Cables and hoses run forward along the outside of a vehicle's chassis rails, right beside the tyres. Design the guard that keeps them apart. One pattern should serve both sides, turned half round.

Measured on the right side from the floor under the axle's middle (x right, y forward, z up, mm): the rail's outer face is x 334, and the tyre's side comes in to x 409. The cables lie between z 400 and 690 and need 50 mm beside the rail. The guard starts at a mudguard whose front face is y −472, and must reach at least y −230.

On the right, four 14 mm hoses rise out of the top between y −430 and −330. They lean outward as they go up. A 6 mm sensor lead rises straight up in front of them, its middle at x 350, y −306.

It sees mud and stones, but no other load. 80 a year.

The guard only fends off a tyre and flying mud, so 2 mm S235 is enough, laser-cut and folded once. It is welded to rail and mudguard and painted with them.

Its section is an upside-down L. The side stands with its outer face at x 390, which leaves 54 mm inside for the cables and 19 mm to the tyre. It runs from z 370 to 708. The top flange reaches 56 mm across to the rail, where it is welded. The length is 267 mm, from the mudguard to y −205.

A notch 180 mm long is cut through the flange for the rising hoses and the sensor lead, from y −460 to −280. It is 30 mm clear of the hoses behind and 50 mm in front. It runs 10 mm down the side, past the bend, so the leaning hoses meet no folded corner. The left side has no hoses there and accepts the opening for the sake of a single pattern.

The sensor lead sets the notch's front end. With 30 mm in front of the hoses too, the notch would end at y −300, only 3 mm from the lead, which would chafe on the cut edge. So it runs 20 mm further forward and leaves the lead 23 mm.

The model, in build123d:

```python
"""Inner wing, as it stands on the right: x and z as in the brief, but y from the middle of its length, which is the brief's y -338.5."""

from build123d import *

FRONT_Y = -472
RAIL_X = 322
RAIL_T = 12
RAIL_OUT = RAIL_X + RAIL_T
WING_OUT, WING_END, WING_Z, INNER_WING_T = 390, -205, (370, 708), 2  # inner wings keep cables and hoses from the tyres
NOTCH_Y = -370  # the notch's middle; its front end is 23 clear of the sensor lead
WING_NOTCH = (10, 180)


def outline(*points):
    """A polygon; a third number rounds that corner."""
    with BuildSketch() as sketch:
        Polygon(*[p[:2] for p in points], align=None)
        for x, y, r in (p for p in points if len(p) > 2):
            fillet(sketch.vertices().sort_by_distance((x, y, 0))[0], r)
    face = sketch.sketch.face()
    return face if face.normal_at().Z > 0 else -face


def folded(path, t, radius):
    """The section of bent sheet, which lies left of a path of (u, v) corners; a third number is that corner's own inner radius."""
    radii, path = [corner[2] if len(corner) > 2 else radius for corner in path[1:]], [corner[:2] for corner in path]
    ways = [(Vector(*b) - Vector(*a)).normalized() for a, b in zip(path, path[1:])]
    lefts = [Vector(-w.Y, w.X) for w in ways]
    near, far = [path[0]], [tuple(Vector(*path[0]) + lefts[0] * t)[:2]]
    for corner, radius, a, b, m, n in zip(path[1:], radii, ways, ways[1:], lefts, lefts[1:]):
        inner = a.cross(b).Z < 0
        near.append((*corner, radius if inner else radius + t))
        far.append((*tuple(Vector(*corner) + (m + n) * (t / (1 + m.dot(n))))[:2], radius + t if inner else radius))
    return outline(*near, path[-1], tuple(Vector(*path[-1]) + lefts[-1] * t)[:2], *far[::-1])


WING_PATH, WING_L = [(WING_OUT, WING_Z[0]), (WING_OUT, WING_Z[1]), (RAIL_OUT, WING_Z[1])], WING_END - FRONT_Y
WING_WAY = NOTCH_Y - FRONT_Y - WING_L / 2

with BuildPart() as wing:
    extrude(Plane.XZ * folded(WING_PATH, INNER_WING_T, INNER_WING_T), WING_L / 2, both=True)
    with Locations((RAIL_OUT, WING_WAY, WING_Z[1])):  # on the right the hoses and the sensor lead rise through it
        Box(3 * (WING_OUT - RAIL_OUT), WING_NOTCH[1], 2 * WING_NOTCH[0], mode=Mode.SUBTRACT)

result = wing.part
```
